The fan on top of our pump motor needs a cover that keeps fingers out, lets air in from above and leads it down to the cooling fins. The fitter must also be able to see the shaft end through it, to check the direction of rotation.

Datum is the top face of the motor frame. The fins reach a radius of 69 mm and end 1 mm below the datum. Two opposite ears of the end shield, 139.2 mm across, have M5 threads at 11 mm. The fan is 114 mm across and turns between 22 and 41 mm; the shaft ends at 36 mm. A rating plate of 62 × 24 mm is stuck to the side, from 0 to 24 mm.

Headroom ends at 78 mm, and nothing may stand more than 130 mm from the axis. Coolant splashes and the odd knock are normal beside a machine tool. Annual quantity: 6,000.

Sheet steel takes a knock with a dent, so I draw the cowl from 0.8 mm DC01 and paint it against the coolant.

It is 141 mm outside and 139.4 mm inside, which slips over the ears with 0.1 mm on each side. Two 5.5 mm holes take the M5 screws. The lower edge hangs 6 mm below the frame's top face, so it laps the ends of the fins and the air has to go between them.

The cowl is 54.5 mm high and clears the fan by 6.7 mm under the grille and by over 3 mm at the shoulder round it. Its side is straight up to the 10 mm corner radius, so the rating plate lies flat against it.

The grille has 128 holes of 6 mm, pierced in five rings, about 36 cm² in all. A finger doesn't pass them. The webs between them are at least 1.7 mm, over twice the sheet thickness. A 7.5 mm hole in the centre shows the shaft end.

CAD program (CadQuery, mm):

```python
"""Fan cowl. Z = 0 is its lower edge, 6 mm below the top face of the motor frame.

COWL_Z, COWL_SCREW_Z and TOP_Z are heights in the whole pump, where that face is at 422.
"""

from math import atan2, cos, radians, sin, tan
import cadquery as cq

COWL_Z = 416
COWL_SCREW_Z = 433
TOP_Z = 470.5
COWL_R, COWL_T, COWL_CORNER, GRILLE_R, GRILLE_RISE = 70.5, 0.8, 10, 55, 4.5
VENT_D, VENT_RINGS, PEEP_D = 6, [(17.5, 14), (25.5, 20), (33.5, 26), (41.5, 32), (49.5, 36)], 7.5


def polar(r, angle):
    return r * cos(radians(angle)), r * sin(radians(angle))


def circle_of(pcd, count, start=45):
    return [polar(pcd / 2, start + k * 360 / count) for k in range(count)]


COWL_H = TOP_Z - COWL_Z
SHOULDER_Z = COWL_H - GRILLE_RISE
SLOPE_SHIFT = COWL_T * tan(atan2(GRILLE_RISE, 4) / 2)

# Rounded corners of the section (x, z, radius), outside and inside the sheet
OUTER = [
    (COWL_R, SHOULDER_Z, COWL_CORNER),
    (GRILLE_R + 4, SHOULDER_Z, 3),
    (GRILLE_R, COWL_H, 4),
]
INNER = [
    (COWL_R - COWL_T, SHOULDER_Z - COWL_T, COWL_CORNER - COWL_T),
    (GRILLE_R + 4 - SLOPE_SHIFT, SHOULDER_Z - COWL_T, 3 + COWL_T),
    (GRILLE_R - SLOPE_SHIFT, COWL_H - COWL_T, 4 - COWL_T),
]
VENTS = [p for r, count in VENT_RINGS for p in circle_of(2 * r, count, 90)]

section = cq.Sketch().polygon(
    [(COWL_R, 0)]
    + [(x, z) for x, z, _ in OUTER]
    + [(0, COWL_H), (0, COWL_H - COWL_T)]
    + [(x, z) for x, z, _ in reversed(INNER)]
    + [(COWL_R - COWL_T, 0), (COWL_R, 0)]
)
for x, z, radius in OUTER + INNER:
    corner = cq.selectors.NearestToPointSelector((x, z, 0))
    section = section.reset().vertices(corner).fillet(radius)
section.reset()

cowl = cq.Workplane("XZ").placeSketch(section).revolve(360, (0, 0, 0), (0, 1, 0))

grille = cq.Workplane("XY", origin=(0, 0, COWL_H - 2))
vents = grille.pushPoints(VENTS).circle(VENT_D / 2).extrude(2)
peep = grille.circle(PEEP_D / 2).extrude(2)
screws = (
    cq.Workplane("XZ", origin=(0, 0, COWL_SCREW_Z - COWL_Z))
    .circle(5.5 / 2)
    .extrude(COWL_R + 1, both=True)
)

result = cowl.cut(vents).cut(peep).cut(screws)
```
